An upright wall along the left of a low warehouse carrier's chassis holds the fixed shafts of its lift. x runs aft from the drive axle, y outward from the centre line, z up from the floor (mm).

- Inner face at y 135; foot on the steel base plate at z 27.9; cross walls butt at x -253 and 280.
- Two 25 mm shafts at x -141 and 29, z 82. Their 56 mm flanges seat at y 143.5, square to the shaft, with four M6 screws on a 40 mm circle.
- The rear shaft brings up to 5.7 kN and about 200 N m.
- Trays rest at z 165, with M5 screws at x -238, -140, 138 and 258.
- To pass from outside: 24 mm pin heads at x ±85, z 162 and at x 227, z 96; a 25 mm cap at x 59, z 134.
- Two M12 proximity switches, at x 167, z 102 and at x 227, z 96, reach out from inside to y 139.5; their leads run on outside the wall. They are fitted after the pins.
- An M5 cable clip at x -45, z 148, and a spare M5 thread at x -216, z 135.
- Dry indoor use; 300 a year.

The wall ties into a welded frame and takes a bending load at its shafts, so I cut it by laser from 9.53 mm S355. Welding pulls the plate, so the shaft holes are reamed and their seats spot-faced afterwards, 58 across and 1 deep. That leaves 8.5 mm of thread. Under 200 N m the two most loaded M6 screws pull with about 2.1 kN each.

The pins at x ±85 sit almost at the top edge, so their ways are notches 30 wide with round bottoms. The pin at x 227 and both switches share an opening 88 wide, cut from the top down to z 55. The cap has a 30 mm hole. Two more rounded windows, 70 x 60 and 40 x 60, are cut in the front half.

The tray screws enter the top edge, 12 deep. The plate leaves 2.3 mm on each side of an M5 thread there.

The model, in CadQuery:

```python
"""Left side wall, drawn flat: x aft from the drive axle, y up from the floor, z outward from the wall's inner face."""

from math import asin, cos, degrees, radians, sin, sqrt
import cadquery as cq

T8 = 7.94
T10 = 9.53
PITCH = {3: 0.5, 4: 0.7, 5: 0.8, 6: 1, 8: 1.25, 10: 1.5, 12: 1.75, 16: 2}
CORE = {3: 2.5, 4: 3.3, 5: 4.2, 6: 5, 8: 6.8, 10: 8.5, 12: 10.2, 16: 14}
CLEARANCE = 20
FLOOR = CLEARANCE + T8
WALL_TOP = 165
WALL_FRONT = -258
WALL_REAR = 284.5
TRAY_SCREWS_X = (-238, -140, 138, 258)
SPOT_D, SPOT = 58, 1  # the short shafts' seats in the side walls
SHAFT_D = 25
FLANGE_SCREW_R = 20
THROW, LEVER, SWING, LINK, ROD = 30, 60, 30, 110, 340  # half a turn of the crank lifts by 60
LUG_X = 85
LUG_LEAD = 56
ROCK_Z = 82
CRANK_Z = 99
LUG_R = 15
SHORT_SCREW = 6
SHAFTS_X = (-LUG_X - LUG_LEAD, LUG_X - LUG_LEAD)
LEVER_TIP = (LEVER * cos(radians(SWING)), -LEVER * sin(radians(SWING)))
ARM_TIP = (LEVER * sin(radians(SWING)), LEVER * cos(radians(SWING)))
LUG_Z = ROCK_Z + LEVER_TIP[1] + sqrt(LINK**2 - (LUG_LEAD - LEVER_TIP[0]) ** 2)
WRIST = (SHAFTS_X[0] + ARM_TIP[0], ROCK_Z + ARM_TIP[1])
ROD_DIP = degrees(asin((WRIST[1] - CRANK_Z) / (ROD - THROW)))
CRANK_X = WRIST[0] + (ROD - THROW) * cos(radians(ROD_DIP))
WAYS_X = (-45, 185)
CLIP_HOLES = [(WAYS_X[0], 148), (-216, 135)]
BOTH = (-1, 1)


def polar(r, angle):
    return r * cos(radians(angle)), r * sin(radians(angle))


def circle_of(r, count, start=0):
    return [polar(r, start + 360 * k / count) for k in range(count)]


def window(x, y, width, height, r):
    """A round-cornered opening through the wall, centred on x, y."""
    return cq.Workplane("XY").moveTo(x, y).rect(width, height).extrude(T10).edges("|Z").fillet(r)


def tapped(d, depth):
    """A blind tapped hole below y = 0, drilled three pitches deeper."""
    core, deep = CORE[d] / 2, depth + 3 * PITCH[d]
    return (
        cq.Workplane("XY")
        .polyline([(0, 0), (d / 2, 0), (d / 2, -depth), (core, -depth), (core, -deep), (0, -deep - 0.6 * core)])
        .close()
        .revolve(360, (0, 0, 0), (0, 1, 0))
    )


FLANGE_HOLES = circle_of(FLANGE_SCREW_R, 4, 45)
SHAFTS = [(x, ROCK_Z) for x in SHAFTS_X]

wall = (
    cq.Workplane("XY")
    .moveTo(WALL_FRONT, FLOOR)
    .rect(WALL_REAR - WALL_FRONT, WALL_TOP - FLOOR, centered=False)
    .extrude(T10)
    .cut(window(CRANK_X, WALL_TOP, 88, 2 * (WALL_TOP - CRANK_Z + 44), 10))
    .cut(window(-50, 90, 70, 60, 15))
    .cut(window(-205, 85, 40, 60, 15))
)

wall = (
    wall
    # ways for the lug pins
    .pushPoints([(end * LUG_X, WALL_TOP) for end in BOTH])
    .slot2D(2 * (WALL_TOP - LUG_Z + LUG_R), 2 * LUG_R, 90)
    .cutBlind(T10)
    # and for the tie rod's rear cap
    .pushPoints([(WRIST[0] + 2 * LUG_X, WRIST[1])])
    .circle(LUG_R)
    .cutBlind(T10)
    .pushPoints(SHAFTS)
    .circle(SHAFT_D / 2)
    .cutBlind(T10)
    .pushPoints([(x + dx, y + dy) for x, y in SHAFTS for dx, dy in FLANGE_HOLES])
    .circle(SHORT_SCREW / 2)
    .cutBlind(T10)
    .pushPoints(CLIP_HOLES)
    .circle(5 / 2)
    .cutBlind(T10)
)

for x in TRAY_SCREWS_X:
    wall = wall.cut(tapped(5, 12).translate((x, WALL_TOP, T10 / 2)))

seats = cq.Workplane("XY", origin=(0, 0, T10 - SPOT)).pushPoints(SHAFTS).circle(SPOT_D / 2).extrude(2 * SPOT)

result = wall.cut(seats)
```
